Right-hand side plate inside a robot clock's head; 30,000 a year. Datum: middle of the ear line; x right, y rearward. Places are (y,z); screws are 2.6 mm.

- Nods on a Ø9 nylon journal, x 12 to 18.5. A Ø7 jaw stub enters from x 33.5 to 19.8.
- Jaw gearbox: x 21.1, (−1,26), (41.5,13.5). Lid gearbox: x 5, (10.5,13.2), (−27.2,36.4).
- Left plate's posts: x −9.2, (22,7), (−6,44.2).
- Eye carrier: screw at x 13, (−21,6), from the front. Rear shell: x 13, (44,31), (44,−2.5), from behind.
- Crown: two forks with 3.1 mm slots, x 14.5 to 15.8, (±22.5,46).
- Board: 1.6 thick, underside z 49.5, tabs 6 wide at y −17 and 19.
- Below: the neck's rear ear, y 10 to 14.4, |x| up to 10, with gussets behind it; clear them to 22° of lean.

A slap puts 25 N down on each fork.

Nearly everything here is a place in one plane, so the frame is a flat 2 mm plate with posts on both sides, moulded in ABS and parted at the plate's middle.

The two bearings share one tube on the ear line. The nod bore is 9.35 mm and runs to x 18.5. From there a longer boss, 11.2 mm across, carries a 7.2 mm bore for the jaw's stub out to x 33.5. One piece keeps both in line.

The crown's forks rest on 3 mm pegs. With 25 N at 1.15 mm from the plate, they see 11 MPa. Each side's 50 N then goes straight into the nod bearing.

Gearbox posts end at their given planes, and two long ones reach the left plate's posts. Bosses on the edges take the screws from front and rear; these need slides in the tool. The lower edge is cut up to z −1.5 between y 10 and 17, where the neck's ear comes close.

The part in CadQuery (millimetres):

```python
"""Right frame."""

from math import cos, radians, sin, tan
import cadquery as cq

X, Y = cq.Vector(1, 0, 0), cq.Vector(0, 1, 0)
SIDES = (-1, 1)
WALL = 2
DRAFT = 1
FINE_DRAFT = 0.6
GAP = 0.15
PLAY = 0.2
BOSS, PILOT, SEAT = 5.2, 2.05, 2.4  # for 2.6 mm tapping screws
PILOT_DEPTH = 19  # the deepest that its core pin can be
BOARD = 1.6
COARSE = 0.8
PINION_TEETH = 13
SECTOR_TEETH = 59
LID_TEETH = 33
BOX_H = 9
BOX_LUGS = [(26, 11.5), (-11.7, -11.7)]
LUG_T = 2.4
EYE_Y = -33
EYE_Z = 19
HUB_D = 9
SECTOR_X = 33.8
STUB_D = 7
STUB_BOSS = 11.2
FRAME_X, BEARING_X, SIDE_BOX_X = 12, 18.5, 23.5
PINION_RISE, SIDE_BOX_RISE, LID_PINION_RISE = 30, 48, 18
FRAME_POSTS, FRAME_FRONT, FRAME_REAR, SPIGOT = [(22, 7), (-6, 44.2)], (-21, 6), [(44, 31), (44, -2.5)], 1.3
HEAD_BOARD_Z = 49.5
HEAD_BOARD_TABS = (-17, 19)
CROWN_PEG, CROWN_PEG_D = (22.5, 46), 3
CARRIER_Z = (1.4, 16.2)


def slope(angle):
    return tan(radians(angle))


def post(at, d, length, way=X, draft=0):
    """A round post or hole from `at` along `way`, narrowing by its draft."""
    if draft:
        return cq.Solid.makeCone(d / 2, d / 2 - length * slope(draft), length, cq.Vector(at), way)
    return cq.Solid.makeCylinder(d / 2, length, cq.Vector(at), way)


def pilot(at, depth, way=X, d=PILOT):
    """The cored hole for a tapping screw, d across in the middle of its thread."""
    return post(at, d + 0.08, depth, way, FINE_DRAFT)


def lead_in(at, d, way):
    """The chamfer at the mouth of a bore that runs along `way`."""
    return post(at, d + 0.6, 0.4, way, 45)


def centres(teeth, other=PINION_TEETH):
    return COARSE * (teeth + other) / 2


def rising(r, angle):
    """A point in the head's middle plane, at an angle over the rearward horizontal."""
    return cq.Vector(0, r * cos(radians(angle)), r * sin(radians(angle)))


JAW_BOX = cq.Plane(X * SIDE_BOX_X + rising(centres(SECTOR_TEETH), PINION_RISE), rising(1, 180 - SIDE_BOX_RISE), X)
LID_BOX = cq.Plane(cq.Vector(FRAME_X - 0.4 - BOX_H, EYE_Y, EYE_Z) + rising(centres(LID_TEETH), LID_PINION_RISE), Y, -X)


def lugs(box, z):
    return [box.toWorldCoords((x, y, z)) for x, y in BOX_LUGS]


def frame_bosses():
    """The mouth of each boss on a frame's edge and the way into it: one for the eye carrier, two for the rear shell."""
    x = FRAME_X + WALL / 2
    return [((x, *FRAME_FRONT), Y), *(((x, *at), -Y) for at in FRAME_REAR)]


FRAME_EDGE = FRAME_REAR[0][0] - SPIGOT - 0.3  # the rear bosses stand out from it, as spigots
YOKE_RELIEF = [(6.5, -5), (10, -1.5), (17, -1.5), (20.5, -5.3)]  # the lower edge clears the neck's rear ear to 22 degrees of lean
FRAME_BACK = [(FRAME_FRONT[0], CARRIER_Z[1]), (FRAME_FRONT[0], 3), (-4, -5), *YOKE_RELIEF, (27, -5.3), (FRAME_EDGE, -6.5), (FRAME_EDGE, 3), (46, 7), (46, 24), (FRAME_EDGE, 27), (FRAME_EDGE, 35),
              (27, 54), (-26, 54)]
outline = [*FRAME_BACK, (-31, 40), (-31, 33), (-19, 22)]

hub = (FRAME_X, 0, 0)
tabs = (
    cq.Workplane("YZ", origin=hub)
    .pushPoints([(y, HEAD_BOARD_Z + BOARD / 2) for y in HEAD_BOARD_TABS])
    .rect(6.9, BOARD + 0.1)
    .extrude(WALL)
)
frame = (
    cq.Workplane("YZ", origin=hub)
    .polyline(outline)
    .close()
    .extrude(WALL)
    .edges("|X")
    .filter(lambda e: round(e.Center().y) != FRAME_FRONT[0])
    .fillet(2.5)
    .union(post(hub, HUB_D + 5, WALL))
    .cut(tabs)
    .union(post(hub, HUB_D + 4, BEARING_X - FRAME_X, X, DRAFT))
    .cut(post(hub, HUB_D + PLAY + GAP, BEARING_X - FRAME_X, X, FINE_DRAFT))
    .cut(lead_in(hub, HUB_D + PLAY + GAP, X))
)

for at, into in frame_bosses():
    frame = frame.union(post(at, BOSS, 9, into)).cut(pilot(at, 8, into))
for p in lugs(JAW_BOX, -LUG_T):
    frame = frame.union(post(p, BOSS - 0.2, p.x - FRAME_X, -X, -FINE_DRAFT)).cut(pilot(p, p.x - FRAME_X - 1.2, -X))
for s in SIDES:
    frame = frame.union(post((FRAME_X + WALL / 2, s * CROWN_PEG[0], CROWN_PEG[1]), CROWN_PEG_D, 4))

# the nod bearing runs on as the bearing of the jaw sector's stub
end = cq.Vector(SECTOR_X - 0.3, 0, 0)
frame = (
    frame.union(post((BEARING_X, 0, 0), STUB_BOSS, end.x - BEARING_X, X, FINE_DRAFT))
    .cut(post(end, STUB_D + PLAY, end.x - BEARING_X, -X, FINE_DRAFT))
    .cut(lead_in(end, STUB_D + PLAY, -X))
    .cut(post((BEARING_X, 0, 0), HUB_D + PLAY, 0.3))
)

joint = SEAT * 2 - FRAME_X - WALL  # where the posts of the two frames meet
for p in [cq.Vector(joint, y, z) for y, z in FRAME_POSTS] + lugs(LID_BOX, -LUG_T):
    frame = frame.union(post(p, BOSS - 0.2, FRAME_X - p.x, X, -FINE_DRAFT)).cut(pilot(p, min(FRAME_X - p.x + 0.6, PILOT_DEPTH)))

result = frame
```
